A tilting camera pod hangs under a small drone's nose. Design what holds it and its servo. Datum: the tilt axis at the craft's centreline; "behind" is toward the tail.

The pod is 19.2 wide and swings within a 10 mm radius. It turns on 4.9 mm journals, one each side. The right one is hollow, and the camera's 0.8 mm lead must be laid in sideways with its plug on. Its collar, 6.2 across, carries a finger 2.2 wide at 11 to 12 right of centre, which reaches 4.5 from the axis and points forward when the camera looks ahead. The servo measures 8 x 17 x 16, with the 17 across the craft. Its shaft points left from a 5 mm neck, 16 behind the axis and 4 from the servo's lower end, and turns 200 degrees between its own stops. Three gears, 8 mm apart, link it to the pod at 11 to 13 left of centre; the middle one has a 3.1 bore.

The keel's underside is 5.7 below the axis, with screw bosses for 1.7 mm screws 18 behind and 16.2 each side. Its opening spans 10.5 to 21.9 behind and 14.3 each side. Side covers fix with 1.4 mm screws 14.8 above the servo's shaft. Tilt is ±90 degrees; a finger may press down with 10 N. We need 100,000 a year.

One ABS moulding combines a servo housing, two side plates and a sole, so the bearing, the idler's pin and the servo's seat keep their 8 mm spacing without adjustment.

The sole is 2 mm thick and 38 mm wide and lies under the keel. If 10 N on the pod rocks it on its rear edge, 21 mm behind the axis, the screws 3 mm ahead of that edge share 10 x 21 / 3 = 70 N, or 35 N each.

The journals run in plain 5.0 mm bores with 0.12 mm of play. A 1.1 mm slit opens the right bore to the front for the camera's lead. The servo slides in from the right, into a pocket with slight draft. A 3 mm pin carries the middle gear. On the right plate a curved stop ends the tilt just beyond 90 degrees each way, so the servo's own gears don't hit their end. The mould needs a slide from each side for these features.

CAD program (CadQuery, mm):

```python
"""Camera bracket. The fork under the nose: servo housing, two side plates and the sole that screws to the keel.

X runs toward the tail, Y to the right and Z up; the tilt axis crosses the centreline at X = -62.2, Z = 18.2.
"""

import math
import cadquery as cq

SIDES = (1, -1)
THIN = 0.95
DRAFT = 0.6
BIG, SMALL = dict(d=1.7, pilot=1.3, clear=1.9, head=3.2, boss=3.6), dict(d=1.4, pilot=1.1, clear=1.6, head=2.7, boss=3.1)  # tapping screws
SCREW_SEAT = 1.1  # plastic under a screw's head
KEEL_Z = 12.5
BELLY_Z = 16
BULGE_Z = 9.5
UNDERSIDE = ((-49.8, 26.8), (-47.3, KEEL_Z), (-26, KEEL_Z), (-21.5, BELLY_Z), (15.5, BELLY_Z), (21, BULGE_Z), (30.6, BULGE_Z), (30.9, KEEL_Z), (45.3, KEEL_Z))
PLAY = 0.1
PIVOT_X, PIVOT_Z = -62.2, 18.2
FORK_Y = 9.9
ARM_Y = 14.1
ARM_H = 5.65
ARM_RISE = 7.5
CHEEK_R = 6.1
JOURNAL_D = 4.8
JOURNAL_PLAY = 0.12
GRIP = 0.1
LEAD_SLIT = 1.1
MODULE = 0.5
TEETH = 16
GEAR_W = 2
IDLER_PIN = 3
GEAR_STEP, GEAR_OUT = MODULE * TEETH, FORK_Y + THIN + 0.15 + GEAR_W
SERVO = (8, 17, 16)
SERVO_AXIS = 4
SERVO_NECK = 5
SERVO_X = PIVOT_X + 2 * GEAR_STEP
HOUSING_X = SERVO[0] / 2 + PLAY + 1.15
EAR_Z = 14.8
SOLE_T = 2
SOLE_Y = 19
BRACKET_SCREW = (-44.2, 16.2)
STOP_R = (3.3, 4.6)
STOP_HALF = 68


def tan(a):
    return math.tan(math.radians(a))


def mirrored(points):
    """A half outline and its mirror image about the second axis."""
    return [*points, *((-u, v) for u, v in points[::-1])]


def block(x0, x1, y0, y1, z0, z1):
    return cq.Workplane("XY", origin=(x0, y0, z0)).box(x1 - x0, y1 - y0, z1 - z0, centered=False)


def across(x, y, z):
    """A workplane facing left across the aircraft, X toward the tail and Y up."""
    return cq.Workplane("XZ", origin=(x, y, z))


def arm(inset, y, thick):
    """A side cover's arm about the pivot, inset all round, from y outward on the left."""
    end = 2 * GEAR_STEP + ARM_H
    return (
        across(PIVOT_X, -y, PIVOT_Z)
        .polyline([(-1, -ARM_H), (end, -ARM_H), (end, ARM_RISE), (GEAR_STEP + 3.5, ARM_RISE), (GEAR_STEP - 3, ARM_H), (-1, ARM_H)])
        .close()
        .offset2D(-inset, "intersection")
        .extrude(thick)
        .edges("|Y").filter(lambda e: e.Center().x > PIVOT_X + GEAR_STEP).fillet(2 - inset)
        .edges("|Y").edges(">>X[1]").fillet(2 + inset)
    )


def servo_pocket(reach=ARM_Y):
    """Open toward the right side cover."""
    long, high = SERVO[0] + PLAY, SERVO[2] + PLAY
    depth = reach + FORK_Y - THIN
    mouth = 2 * depth * tan(DRAFT - 0.05)
    middle = PIVOT_Z - SERVO_AXIS + SERVO[2] / 2
    return (
        across(SERVO_X, reach, middle)
        .rect(long + mouth, high + mouth)
        .workplane(offset=depth)
        .rect(long, high)
        .loft()
    )


low, top = KEEL_Z - SOLE_T, PIVOT_Z - SERVO_AXIS + SERVO[2] + PLAY + 1.1
front, rear, flare = SERVO_X - HOUSING_X - 0.25, SERVO_X + HOUSING_X + 0.25, (top - low) * tan(DRAFT)

# side plates, their inner faces drafted
inner, lean = FORK_Y - 0.08, ARM_RISE * tan(DRAFT)
plate = (
    arm(THIN + 0.05, FORK_Y - 0.15, THIN + 0.15)
    .union(across(PIVOT_X, 0.15 - FORK_Y, PIVOT_Z).circle(CHEEK_R - THIN - 0.05).extrude(THIN + 0.15))
    .cut(
        cq.Workplane("YZ", origin=(PIVOT_X, 0, PIVOT_Z))
        .polyline([(0, -ARM_RISE), (lean - inner, -ARM_RISE), (-lean - inner, ARM_RISE), (0, ARM_RISE)])
        .close()
        .extrude(2 * GEAR_STEP + ARM_H, both=True)
    )
    .cut(across(PIVOT_X, 0, PIVOT_Z).circle((JOURNAL_D + GRIP + JOURNAL_PLAY) / 2).extrude(ARM_Y))
)
right_plate = (
    plate.mirror("XZ")
    .cut(block(front + THIN, rear + 1, 0, ARM_Y, low, top))
    .cut(block(PIVOT_X - CHEEK_R, PIVOT_X, 0, ARM_Y, PIVOT_Z - LEAD_SLIT / 2, PIVOT_Z + LEAD_SLIT / 2))  # lets the camera's lead into the right bearing
)

housing = (
    cq.Workplane("XZ")
    .polyline([(front, low), (rear, low), (rear - flare / 2 - 0.1, top), (front + flare / 2 + 0.1, top)])
    .close()
    .extrude(FORK_Y, both=True)
)
ears = (
    across(SERVO_X, 0, 0)
    .polyline(mirrored([(1.7, top - 0.5), (1.6, PIVOT_Z + EAR_Z + 1), (0.8, PIVOT_Z + EAR_Z + 1.7)]))
    .close()
    .extrude(FORK_Y, both=True)
)  # for the side covers' screws
sole = block(UNDERSIDE[1][0], rear - 0.4, -SOLE_Y, SOLE_Y, low, KEEL_Z).edges("|Z").fillet(1)

tip = ARM_Y - THIN - PLAY
pin = (
    across(PIVOT_X + GEAR_STEP, -FORK_Y, PIVOT_Z)
    .circle(IDLER_PIN / 2)
    .extrude(tip - FORK_Y)
    .faces("<Y")
    .chamfer(0.3)
)

# tilt stop
c, s = math.cos(math.radians(STOP_HALF)), math.sin(math.radians(STOP_HALF))
r0, r1 = STOP_R
stop = (
    across(PIVOT_X, GEAR_OUT - 1, PIVOT_Z)
    .moveTo(r0 * c, -r0 * s)
    .lineTo(r1 * c, -r1 * s)
    .threePointArc((r1, 0), (r1 * c, r1 * s))
    .lineTo(r0 * c, r0 * s)
    .threePointArc((r0, 0), (r0 * c, -r0 * s))
    .close()
    .extrude(GEAR_OUT - 1 - FORK_Y - 0.3)
)

bracket = housing.union(ears).union(plate).union(right_plate).union(sole).union(pin).union(stop)

for side in SIDES:
    screw = cq.Workplane("XY", origin=(BRACKET_SCREW[0], side * BRACKET_SCREW[1], low))
    bracket = (
        bracket
        .cut(screw.circle(BIG["clear"] / 2).extrude(SOLE_T))
        .cut(screw.circle((BIG["head"] + 0.3) / 2).extrude(SOLE_T - SCREW_SEAT))
        .cut(across(SERVO_X, side * FORK_Y, PIVOT_Z + EAR_Z).circle(SMALL["pilot"] / 2).extrude(side * 4.8))
    )

bracket = (
    bracket
    .cut(servo_pocket())
    .cut(across(SERVO_X, 0, PIVOT_Z).circle((SERVO_NECK + JOURNAL_PLAY) / 2).extrude(ARM_Y))
    .cut(block(front + 1.1, rear - 1.1, THIN - FORK_Y, FORK_Y - THIN, low, KEEL_Z + 0.4).edges("|Z").fillet(0.5))
)

result = bracket
```
